This part carries the wooden head of a hand brace, and lets the crank turn while the user's hand holds the head still. Distances are from the head's underside, positive toward the bit.

- Crank journal: 9.94 mm diameter, running through the part. A 1 mm thick retaining ring on it has its near face at -10.2 mm.
- Head: a recess 37.7 mm across and 2.5 mm deep, then a pocket 18.25 mm across to -15 mm. Three 2.5 mm countersunk wood screws with 4.7 mm heads sit on a 15.4 mm radius.
- Thrust race: 19.3 mm outside, 13.2 mm bore, rear face at 22.5 mm. Beyond it are balls and a second race, open to 13.2 mm inside.
- Bearing cup round the races: 19.6 mm bore, mouth at 22 mm, floor at 28.3 mm.
- Loads: 500 N along the axis, up to 300 N sideways.
- Damp sites; 4,000 a year.

The part has to pass 500 N from wood to race and run on the journal without rocking. I turn it from S235 bar, drill it in a jig and nickel plate it.

The 10 mm bore runs the full 37.7 mm length, so 300 N sideways gives a mean of only 300 / (10 x 37.7) = 0.8 MPa. The hand pushes behind the bore's middle, though, by up to 36 mm at the head's crown, and that adds 6 x 300 x 36 / (10 x 37.7^2) = 4.6 MPa at the bore's rear end. The peak of 5.4 MPa is still low for a greased journal turned by hand. The 37.5 mm flange lies flush in the head and spreads the thrust at about 0.6 MPa. An 18 mm spigot centres it in the pocket and ends 0.2 mm from the retaining ring, which sets the end play.

The 19 mm neck pushes on the race and enters the cup by 0.5 mm, covering the gap. A 12.6 mm pilot goes on through the first race into the second and stops 0.6 mm above the cup's floor, so thrust can't bypass the balls. The 3.5 mm fillet under the neck ends at 13 mm radius, just inside the screw heads.

The model, in CadQuery:

```python
"""Quill."""

import cadquery as cq

EDGE = 0.4  # radius on the pilot's end
PAD_T = 27
CUP_AT = 49
JOURNAL_D = 10
FLANGE_D, FLANGE_T, QUILL_D, QUILL_FILLET = 37.5, 2.5, 19, 3.5
SPIGOT_D = 18
SPIGOT_L = 10
PILOT_D = 12.6
SCREWS = 3
SCREW_R = 15.4
SCREW_HEAD_D = 4.7
SCREW_HOLE = 2.7
SCREW_ANGLES = range(90, 450, 360 // SCREWS)
CUP_DEPTH = 6.3
RACE_T = 1.3
HEAD_BALL_D = 3.175
RACE_AT = CUP_AT + CUP_DEPTH - 2 * RACE_T - HEAD_BALL_D
QUILL_L, PILOT_END = RACE_AT - PAD_T, CUP_AT + CUP_DEPTH - PAD_T - 0.6

quill = (
    cq.Workplane("XZ")
    .moveTo(JOURNAL_D / 2, PILOT_END)
    .lineTo(PILOT_D / 2 - EDGE, PILOT_END)
    .tangentArcPoint((EDGE, -EDGE))
    .lineTo(PILOT_D / 2, QUILL_L)
    .lineTo(QUILL_D / 2, QUILL_L)
    .lineTo(QUILL_D / 2, QUILL_FILLET)
    .tangentArcPoint((QUILL_FILLET, -QUILL_FILLET))
    .lineTo(FLANGE_D / 2, 0)
    .lineTo(FLANGE_D / 2, -FLANGE_T)
    .lineTo(SPIGOT_D / 2, -FLANGE_T)
    .lineTo(SPIGOT_D / 2, -SPIGOT_L + 1)
    .tangentArcPoint((-1, -1))
    .lineTo(JOURNAL_D / 2, -SPIGOT_L)
    .close()
    .revolve(360, (0, 0, 0), (0, 1, 0))
)

result = (
    quill.copyWorkplane(cq.Workplane("XY"))
    .polarArray(SCREW_R, SCREW_ANGLES[0], 360, SCREWS)
    .cskHole(SCREW_HOLE, SCREW_HEAD_D, 90)
)
```
